- Closes the front of a cylinder's hollow rod and carries the customer's fork or rod eye.
- Datum: the tube's front face.
- Tube: steel, 20 mm outside, 14.5 mm bore, which can be opened and threaded. Inside it a ball screw comes forward to 29 mm behind the face.
- In front: M14 x 1.5 male, for a fork that takes 18 mm of thread and a 7 mm jam nut.
- The front cap's bush, 20.02 mm bore, is slid on over this part at assembly.
- With the rod fully in, the tube's face stands 1 mm clear of the cap. In normal use it stands at least 6 mm clear.
- A spanner must hold the rod here while nuts are tightened.
- Thrust 1,357 N peak, both ways. Exposed to dusty air.
- 1,000 a year.

This end is always outside the seal and gets handled with spanners, where plating would chip. It is turned from stainless 303, which also cuts threads cleanly.

The stud is 31 mm long. Less its start and a 3 mm relief groove, that is 27 mm of M14 x 1.5, enough for fork and jam nut. At the 12 mm groove, 1,357 N on 113 mm² is 12 MPa.

Behind it an 8 mm collar has two flats, 17 mm across, for the spanner. The collar is 19.8 mm in diameter, so the bush slides over it. Its length also keeps the stud's shoulder 9 mm clear of the cap when the rod is fully in.

The plug goes 20 mm into the tube and stops 9 mm short of the screw. A 4 mm pilot centres it, M16 x 1 pulls it in, and the collar seats on the tube's face.

The part in CadQuery (millimetres):

```python
"""Rod end. Its z runs back into the tube from 0 at the stud's shoulder; the tube's front face is at z = 8."""

import cadquery as cq

EDGE = 0.4  # broken edges
THREAD_START = 0.7
STUD_THREAD = (14, 1.5)
PLUG_THREAD = (16, 1)
RELIEF_W = 2
ROD_D = 20
COLLAR_D, COLLAR_L, FLATS = 19.8, 8, 17  # under the rod's size, so the bush passes it; the tube stays in the wiper at the rear stop
STUD_L, STUD_START, STUD_RELIEF_D, STUD_RELIEF_W = 31, 1, 12, 3
PLUG_L, PLUG_RELIEF_D = 20, 14.6
PLUG_PILOT_D, PLUG_PILOT_L, PLUG_PILOT_PLAY = 16.2, 4, 0.03  # centres the rod end in the tube

pilot = PLUG_PILOT_D - PLUG_PILOT_PLAY

# collar with its two flats
collar = (
    cq.Workplane("XY")
    .circle(COLLAR_D / 2)
    .extrude(COLLAR_L)
    .faces("<Z").edges().chamfer(EDGE)
    .intersect(cq.Workplane("XY").box(ROD_D, FLATS, COLLAR_L, centered=(True, True, False)))
)

# stud: thread, then relief
stud = (
    cq.Workplane("XY", origin=(0, 0, -STUD_L))
    .circle(STUD_THREAD[0] / 2)
    .extrude(STUD_L - STUD_RELIEF_W)
    .faces("<Z").edges().chamfer(STUD_START)
    .faces(">Z").workplane()
    .circle(STUD_RELIEF_D / 2)
    .extrude(STUD_RELIEF_W)
)

# plug: pilot, relief, then thread
plug = (
    cq.Workplane("XY", origin=(0, 0, COLLAR_L))
    .circle(pilot / 2)
    .extrude(PLUG_PILOT_L)
    .faces(">Z").workplane()
    .circle(PLUG_RELIEF_D / 2)
    .extrude(RELIEF_W)
    .faces(">Z").workplane()
    .circle(PLUG_THREAD[0] / 2)
    .extrude(PLUG_L - PLUG_PILOT_L - RELIEF_W)
    .faces(">Z").edges().chamfer(THREAD_START)
)

result = collar.union(stud).union(plug)
```
